An animatronic arm ends in a three-fingered hand of soft foam. This is the hand's steel core, which joins the fingers to the arm. Two go into each figure, so 80 a year; left and right should be the same part.

From the wrist, where the arm's tube ends:
- the tube is 20 mm outside with a 2.5 mm wall, and its axis points 1.3 degrees below the reference line;
- three round finger rods, 12 mm thick, point 4 degrees above that line, and 12 and 32 degrees below it. They begin 60 mm from the wrist and end at 146 mm. All lie in one plane with the tube.

A visitor may hang on one fingertip with 200 N in that plane, or push it with 150 N square to the plane. The foam round it can get damp.

Everything lies in one plane, so a flat plate does the job: 8 mm mild steel, laser-cut. The same plate serves either hand.

At the wrist the plate is 20 mm wide, like the tube. A push of 150 N square to the plate makes 150 × 146 = 21.9 N m there, and 20 × 8²/6 = 213 mm³ gives 103 MPa. The 200 N in the plane gives only 55 MPa. The worst place is the inner end of the top slot, where strips of 3.8 and 4.4 mm are left beside the rod. With the rod welded only along its sides, they carry 150 × 86 = 12.9 N m, and 8.2 × 8²/6 = 87.5 mm³ gives 147 MPa, still below the 235 MPa at which mild steel yields. So the sideways push settles the thickness.

A tang, 12 mm wide and 20 mm long, slips into the tube. Its diagonal is 14.4 mm and the tube's bore is 15 mm, so it centres the hand for welding. The plate meets the tube's wall only at its two edges, on about 2.7 × 8 mm each. Alone, these would bear 21.9 N m / 57.6 mm³ = 380 MPa and yield, and the tang is too loose to help them in time. So the weld must also fill the tube's mouth above and below the tang, 3.5 mm high and at least 4 mm deep. It then grips each face of the tang over 12 × 4 mm, and the push puts at most 21.9 N m / 8 mm = 2.7 kN, or 57 MPa, on that. At the mouth the tang and the two welded edges bend together, 17.4 mm wide in all: 17.4 × 8²/6 = 186 mm³ gives 118 MPa.

From the wrist the plate fans out to 80 mm. Each finger rod lies in a slot 12.4 mm wide, from 60 mm to the edge, so it is held over 20 mm and aimed in the plane without a jig. Square to the plane the slot leaves it free: there a flat table under the rods, and 2 mm packing under the plate, set it level. The rod stands 2 mm proud on both faces, where welds can run along it. After welding the hand is painted, against the damp in the foam.

The part in CadQuery (millimetres):

```python
"""Palm."""

import math
import cadquery as cq

THICK_PLATE = 8
CUT_PLAY = 0.4  # of a laser-cut hole over what is welded or set into it
ARM_TUBE = 20
ARM_BONE = [(0, -15), (0, -75), (64, -252), (240, -256)]
FINGER_WIRE, FINGER_WAYS, FINGER_SPAN = 12, (4, -12, -32), (60, 146)
PALM_R, PALM_RIM, PALM_TANG = 80, 4, (20, 12)  # the wires are welded into its slots, and its tang into the arm's tube


def polar(r, degrees):
    return cq.Vector(r * math.cos(math.radians(degrees)), r * math.sin(math.radians(degrees)))


def heading(v):
    return math.degrees(math.atan2(v.y, v.x))


WRIST = cq.Vector(ARM_BONE[-1])
WRIST_WAY = heading(WRIST - cq.Vector(ARM_BONE[-2]))


def palm_outline():
    fan = [polar(PALM_R, way) + polar(s * (FINGER_WIRE / 2 + PALM_RIM), way + 90) for way in FINGER_WAYS[::-1] for s in (-1, 1)]
    return [polar(ARM_TUBE / 2, WRIST_WAY - 90), *fan, polar(ARM_TUBE / 2, WRIST_WAY + 90)]


tang = (
    cq.Workplane("XY")
    .box(*PALM_TANG, THICK_PLATE, centered=(False, True, False))
    .translate((-PALM_TANG[0], 0, 0))
    .rotate((0, 0, 0), (0, 0, 1), WRIST_WAY)
)
slot = (
    cq.Workplane("XY")
    .box(PALM_R, FINGER_WIRE + CUT_PLAY, THICK_PLATE, centered=(False, True, False))
    .translate((FINGER_SPAN[0], 0, 0))
)

result = cq.Workplane("XY").polyline(palm_outline()).close().extrude(THICK_PLATE).union(tang)
for way in FINGER_WAYS:
    result = result.cut(slot.rotate((0, 0, 0), (0, 0, 1), way))
```
